A stainless sealing strip, 56 mm wide and 0.1 mm thick, lies along the top of an actuator and must be clamped flat at both ends against a pull of some 20 N, without kinking. The block under it has two M3 threads, 19 mm either side of the strip's centre-line and at least 8 mm from the edge where the strip arrives; the strip has a 3.4 mm hole over each, and ends 8 mm beyond them. A cover leaves 3.9 mm above the strip for this piece and its screw heads, which are 1.7 mm high. The place is dry but oily, and 120 are needed a year.

Height decides the thickness: 3.9 mm less a 1.7 mm screw head leaves 2.2 mm, so the clamp is a 2 mm plate. That is stiff enough to press the strip between screws 38 mm apart.

It is 56 mm long, the strip's full width, so neither edge of the strip is left free to lift. Only the strip's last 1 mm lies bare, and the tips of its corners, which reach 1.6 mm beyond the plate's rounded ones. At 14 mm wide it stays at least 1 mm inside both the block's edge and the strip's end.

If each M3 screw clamps with 500 N, friction at 0.15 on two faces holds 2 x 500 x 0.15 x 2 = 300 N, far above the 20 N pull.

Stainless 304 matches the strip and needs no coating that could flake under the clamp. The plate is laser cut with 2 mm corners and two 3.4 mm holes, then tumbled, because a burr would crease a 0.1 mm strip.

CAD program (build123d, mm):

```python
"""Strip retainer."""

from functools import cache
from build123d import *

SKIN = 2
STRIP_W = 56
STRIP_END = 16
RETAINER_SCREWS, RETAINER_T = [(8, -19), (8, 19)], 2
UP = (0, 0, 1)
CUT = Mode.SUBTRACT
CLEAR = {3: 3.4, 4: 4.5, 5: 5.5, 6: 6.6}


def rods(points, way, d, length, mode=Mode.ADD):
    with Locations(*[Plane(at, z_dir=way) for at in points]):
        Cylinder(d / 2, length, align=(Align.CENTER, Align.CENTER, Align.MIN), mode=mode)


def finished(p):
    """The finished piece. Its hole table stays empty here and its blank None, for cut_holes notes neither."""
    part = p.part
    part.holes, part.blank = getattr(p, "holes", []), getattr(p, "blank", None)
    return part


def level(points, z):
    return [(x, y, z) for x, y in points]


def panel(x0, x1, y0, y1, screws=(), t=SKIN, r=1):
    with BuildSketch() as flat:
        with Locations(((x0 + x1) / 2, (y0 + y1) / 2)):
            RectangleRounded(x1 - x0, y1 - y0, r)
        if screws:
            with Locations(*screws):
                Circle(3.5, mode=CUT)
    extrude(flat.sketch, t)


def cut_holes(points, d, t=SKIN):
    rods(level(points, 0), UP, d, t, CUT)


@cache
def make_strip_retainer():
    with BuildPart() as p:
        panel(1, STRIP_END - 1, -STRIP_W / 2, STRIP_W / 2, t=RETAINER_T, r=2)
        cut_holes(RETAINER_SCREWS, CLEAR[3], RETAINER_T)
    return finished(p)


result = make_strip_retainer()
```
